The magnetic release of a breaker needs a frame that closes the flux path outside its coil and holds the core. 1,000,000 are needed a year.

Distances count from the coil's axis and from the core's shoulder.
- Coil: 12.8 mm outside diameter, 14 mm long, starting 0.2 mm from the shoulder.
- Core: fixed at one end by a 3 mm stud, whose end is upset behind a wall about 1.2 mm thick.
- Insulating tube: 7 mm outside, 15.2 mm long, held endwise by the frame.
- Armature: 5 mm diameter, sliding freely through the other end.
- One end of the coil, 2.8 mm wire, leaves past the armature's end. There its centre lies 4.05 mm behind the axis and 5 mm to one side; it may not touch the frame.
- The frame slips over the coil from the front.
- Corrosion protection is needed.

Slipping over the coil from the front calls for an open U. I bend it from DC01, a soft steel that carries flux well, 1.21 mm thick and 8 mm wide.

The legs stand 15.3 mm apart inside, which traps the tube with 0.1 mm of play. The web passes 6.8 mm in front of the axis, 0.4 mm clear of the coil. One leg has a 3.1 mm hole for the core's stud. The other has a 5.3 mm hole, so the armature slides with only 0.15 mm of air around it and little of the pull is lost there.

The legs end in half circles of 4 mm radius about the axis. A square corner would lie 1.0 mm from the centre of the outgoing wire, inside its 1.4 mm radius; the round end clears the wire by about 1 mm.

Holes and outline are stamped flat, the two bends follow on a multi-slide, and 5 µm of zinc protects the steel.

CAD program (build123d, mm):

```python
"""Yoke. The coil's axis runs along X at Y = 32.5, Z = 0; the core's shoulder lies at X = 1.8, and +Y is the front."""

from build123d import *

PLAY = 0.1
STRIP_T = 1.21
STRIP_W, BEND_R = 8, 1
COIL_Y = 32.5
YOKE_X = 1.8
YOKE_L = 15.3
YOKE_Y = 39.9
TUBE_BORE = 5.3
CORE_L = 6.3
STUD_D = 3
AIR_GAP = 2.7
ARMATURE_X, YOKE_LEGS = YOKE_X + CORE_L + AIR_GAP, (YOKE_X - STRIP_T / 2, YOKE_X + YOKE_L + STRIP_T / 2)
YOKE = [(YOKE_LEGS[0], COIL_Y - STRIP_W / 2), (YOKE_LEGS[0], YOKE_Y), (YOKE_LEGS[1], YOKE_Y), (YOKE_LEGS[1], COIL_Y - STRIP_W / 2)]


def rect(x0, x1, y0, y1, grow=0, mode=Mode.ADD):
    with Locations(((x0 + x1) / 2, (y0 + y1) / 2)):
        Rectangle(abs(x1 - x0) + 2 * grow, abs(y1 - y0) + 2 * grow, mode=mode)


def discs(d, *centres, mode=Mode.ADD):
    with Locations(*centres):
        Circle(d / 2, mode=mode)


def strip(path, t=STRIP_T, width=STRIP_W, radius=BEND_R):
    """A strip bent along its middle line, its width along Z."""
    with BuildPart() as part:
        with BuildLine() as middle:
            FilletPolyline(*path, radius=radius + t / 2)
        with BuildSketch(Plane(path[0], x_dir=(0, 0, 1), z_dir=Vector(path[1]) - Vector(path[0]))):
            Rectangle(width, t)
        sweep(path=middle.line)
    return part.part


with BuildPart() as part:
    add(strip(YOKE))
    with BuildSketch(Plane.YZ):  # round ends
        rect(COIL_Y - STRIP_W, COIL_Y, -STRIP_W, STRIP_W)
        discs(STRIP_W, (COIL_Y, 0), mode=Mode.SUBTRACT)
        discs(STUD_D + PLAY, (COIL_Y, 0))
    extrude(amount=2 * YOKE_L, both=True, mode=Mode.SUBTRACT)
    with BuildSketch(Plane.YZ.offset(ARMATURE_X)):
        discs(TUBE_BORE, (COIL_Y, 0))
    extrude(amount=2 * YOKE_L, mode=Mode.SUBTRACT)

result = part.part
```
